Behind the hinged cover of a panelboard, anyone may work the main breaker. This part keeps their fingers from the feed and the wiring gutters.

Millimetres: x from the middle, y from the breaker's lower end, z from the mounting pan.
- Breaker: 152 wide, y 0 to 264, face at z 107. Handle and trip button, within x ±55 and y 37 to 199, stay in reach.
- Insulating hood: y -106 to 14, 162 wide at z 110, standing to z 146.
- Two cover stand-offs at y 141, 18 wide in y: x 245 to 248 at z 110, widening to x 272 in front.
- Four posts with M5 threads end at z 110: x ±150, y -36 and 174.
- A barrier closes the space below y -108.5.
- Trims leave x ±278 open, up to y 152. Their returns reach back to z 179, and the top trim's back is at z 189.
- The shut cover, 552 wide, reaches back to z 164.5.
- 2,000 a year.

Only the breaker's face, the hood and the stand-offs may show, so this is a plate on the four posts with openings cut close round them. It is laser cut from 1.5 mm steel, folded and powder coated, which needs no tool of its own at 2,000 a year.

The main opening is 132 mm wide before the breaker, so the plate laps the case by about 9 mm a side, 3 mm in front of it. Lower down it widens to 168 mm and leaves 3 mm round the hood. It runs out through the lower edge. Two windows of 34 x 22 mm pass over the stand-offs' wider front ends, so the plate comes off without touching them.

The flanges narrow the way round the plate. Those at the sides rise to z 172, 7 mm short of the trims' returns, and stand 283 mm from the middle inside, clear of the 552 mm cover. The top one rises to z 186, 3 mm behind the trim. At z 172 throughout, the side flanges would leave 17 mm open over their upper ends, and the standard test finger, 12 mm thick, would enter. From y 157 upward they therefore rise to z 186 too, which leaves 3 mm behind the trim.

The windows alone would let the finger in as well: beside each stand-off, under its front end, 28 x 22 mm stays open. So each window gets a loose strip of 1.5 mm steel, 30 x 60 mm, over x 249 to 279 and y 111 to 171, held by two M4 screws in clinch nuts in the plate, at x 264, y 117 and 165. It leaves 3 mm at most round the stand-off's leg, and comes off before the plate does. The strips are pieces of their own, two to a plate; the model below has the holes for their clinch nuts.

The model, in build123d:

```python
"""Mains plate. Shuts off feed and gutters while the mains cover is open: only the breaker's face, with handle and trip button, the joint hood and two stand-offs show through it.

The plate's back lies on z = 0, 110 mm in front of the mounting pan; y = 0 is the breaker's lower end.
The constants count heights from the cabinet's underside, where MAIN_Z is that lower end.
"""

from build123d import *

THIN = 1.5
THIN_BEND = 2 * THIN
SEAM = 0.3
CLEAR = 5.5
SMALL_CLINCH_HOLE = 5.4  # M4
BUS_Z, SPACE = 810, 802
HEAD_Z = BUS_Z + SPACE / 2
BARRIER_W = 569
COVER_SCREW_Z = 1462
STANDOFF_X = 248
STANDOFF_T = 3
MAINS_PLATE_ZS = (1219, 1530)
MAINS_PLATE_WALLS = (62, 76)
MAINS_PLATE_STEP = 1478  # from here up, behind the top trim, the side flanges are as high as the top one
MAINS_PLATE_CUTS, STANDOFF_WINDOW = ((84, 1336), (66, 1521)), (34, 22)  # half width and upper end, round the joint hood and before the breaker
POSTS = [(x, z) for z in (1285, 1495) for x in (-150, 150)]
WINDOW_STRIP_SCREWS = [(x, COVER_SCREW_Z + dz) for dz in (-24, 24) for x in (-264, 264)]  # a loose strip closes each window beside the stand-off's leg
MAIN_Z = 1321


def turned(v, angle):
    return v.rotate(Axis.Z, angle)


def folded(points, t, r=None):
    """Section of a folded sheet: one face runs through the points, the metal lies to their left."""
    path = [Vector(p) for p in points]
    lefts = [turned((b - a).normalized(), 90) for a, b in zip(path, path[1:])]
    pairs = list(zip([lefts[0], *lefts], [*lefts, lefts[-1]]))
    other = [p + (m + n) * (t / (1 + m.dot(n))) for p, (m, n) in zip(path, pairs)]
    with BuildSketch() as section:
        Polygon(*[(p.X, p.Y) for p in path + other[::-1]], align=None)
        for p, q, (m, n) in list(zip(path, other, pairs))[1:-1]:
            outer, inner = (p, q) if m.cross(n).Z > 0 else (q, p)
            fillet(section.vertices().sort_by_distance(inner)[0], r or t)
            fillet(section.vertices().sort_by_distance(outer)[0], (r or t) + t)
    return section.sketch


def span(x0, x1, y0, y1):
    """A rectangle between its edges."""
    with BuildSketch() as patch:
        with Locations(((x0 + x1) / 2, (y0 + y1) / 2)):
            Rectangle(abs(x1 - x0), abs(y1 - y0))
    return patch.sketch


def spots(places, d):
    with BuildSketch() as circles:
        with Locations(*places):
            Circle(d / 2)
    return circles.sketch


def pair(apart, y):
    return [(-apart / 2, y), (apart / 2, y)]


x, (low, top), (side, head) = BARRIER_W / 2, (z - MAIN_Z for z in MAINS_PLATE_ZS), MAINS_PLATE_WALLS
with BuildPart() as plate:
    extrude(Plane.XZ.offset(-low) * folded([(-x, head), (-x, 0), (x, 0), (x, head)], THIN), low - top + THIN_BEND + SEAM)
    # lower down the side flanges stop short of the trims' returns
    extrude(Plane.XY.offset(side) * span(-BARRIER_W, BARRIER_W, 2 * low, MAINS_PLATE_STEP - MAIN_Z), head, mode=Mode.SUBTRACT)
    extrude(Plane.YZ * folded([(low, 0), (top, 0), (top, head)], THIN), x - THIN_BEND - SEAM, both=True)
    with BuildSketch(Plane.XY.shift_origin((0, -MAIN_Z))):
        for half, end in MAINS_PLATE_CUTS:
            add(span(-half, half, HEAD_Z, end))
        with Locations(*pair(2 * (STANDOFF_X - 2 * STANDOFF_T) + STANDOFF_WINDOW[0], COVER_SCREW_Z)):
            RectangleRounded(*STANDOFF_WINDOW, THIN)
        add(spots(POSTS, CLEAR))
        add(spots(WINDOW_STRIP_SCREWS, SMALL_CLINCH_HOLE))
    extrude(amount=THIN, mode=Mode.SUBTRACT)

result = plate.part
```
